Two upright plates, one on each side, carry the running gear of a 0.6 kg tracked classroom robot. Yearly need: 6,000. Left and right should be the same piece.

Datum: x along the robot with the rear positive, y up from the floor, in mm.

- Two deck brackets on the inner face: 2.9 screws at x ±35 and ±50, y 44. The deck's top is at y 53.
- Drive bearing: a 14.6 tube passes through at (56.6, 28.65).
- Gear motor: M3 bolts at x 36.1, y 19.9 and 37.4.
- Idler axle: an M4 bolt at (-46.1, 28.65), which must shift 2 either way along x to tension the track. Its flange is 12 across.

A wheel can load the bearing tube with 40 N, 29 mm out from the plate's inner face. Keep at least 12 mm above the floor. Indoor use.

All the interfaces are holes through one flat face, so a single laser-cut profile in 3 mm plywood does the job. With no countersinks or marked faces, the same piece turns over to serve left and right.

The plate is 136 mm long and runs from 14 mm above the floor up to the deck's top at 53 mm. That leaves 4 mm of wood behind the bearing hole. The lower corners have a 10 mm radius.

The bearing hole is 14.8 mm, 0.2 mm over the tube, so the plywood backs the tube up when the wheel is loaded. The idler's slot is 4.5 mm wide with 4 mm between its end centres, which gives the 2 mm of shift each way. Bracket and motor holes are all 3.4 mm. The closest pair keeps 3.3 mm of wood between them.

CAD program (build123d, mm):

```python
"""Side plate. x runs along the robot, y is the height above the floor."""

import math
from build123d import *

M3_CLEAR = 3.4
M4_CLEAR = 4.5
PITCH = 7.9
BAR_TOP = 3.4
TEETH = 20
RUN_LINKS = 13  # in each straight run
PITCH_R = PITCH / 2 / math.sin(math.pi / TEETH)
AXLE_Z = PITCH_R + BAR_TOP
SPROCKET_Y = 56.6  # the drive is at the rear
IDLER_Y = SPROCKET_Y - RUN_LINKS * PITCH
PLY = 3
DECK_TOP = 53
DECK_UNDER = DECK_TOP - PLY
DECK_CORNER = 1.5
SIDE_L = 136
SIDE_LOW, SIDE_CORNER = 14, 10
TENSION_TRAVEL = 4  # the rear half of the slot slackens the track for fitting
BRACKET_PITCH = 15
BRACKET_Y = 42.5
BRACKET_SCREW_Z = DECK_UNDER - 6
BRACKET_YS = [end * BRACKET_Y + k * BRACKET_PITCH / 2 for end in (-1, 1) for k in (-1, 1)]
BEARING_D = 14.6
BEARING_HOLE_D = BEARING_D + 0.2
TT_HX = 20.5
TT_HY = 17.5

with BuildPart() as plate:
    with BuildSketch() as outline:
        with Locations((0, (DECK_TOP + SIDE_LOW) / 2)):
            Rectangle(SIDE_L, DECK_TOP - SIDE_LOW)
        fillet(outline.vertices().group_by(Axis.Y)[0], SIDE_CORNER)
        fillet(outline.vertices().group_by(Axis.Y)[-1], DECK_CORNER)
        with Locations(*[(y, BRACKET_SCREW_Z) for y in BRACKET_YS], *[(SPROCKET_Y - TT_HX, AXLE_Z + k * TT_HY / 2) for k in (-1, 1)]):
            Circle(M3_CLEAR / 2, mode=Mode.SUBTRACT)
        with Locations((SPROCKET_Y, AXLE_Z)):
            Circle(BEARING_HOLE_D / 2, mode=Mode.SUBTRACT)
        with Locations((IDLER_Y, AXLE_Z)):
            SlotCenterToCenter(TENSION_TRAVEL, M4_CLEAR, mode=Mode.SUBTRACT)
    extrude(amount=PLY)

result = plate.part
```
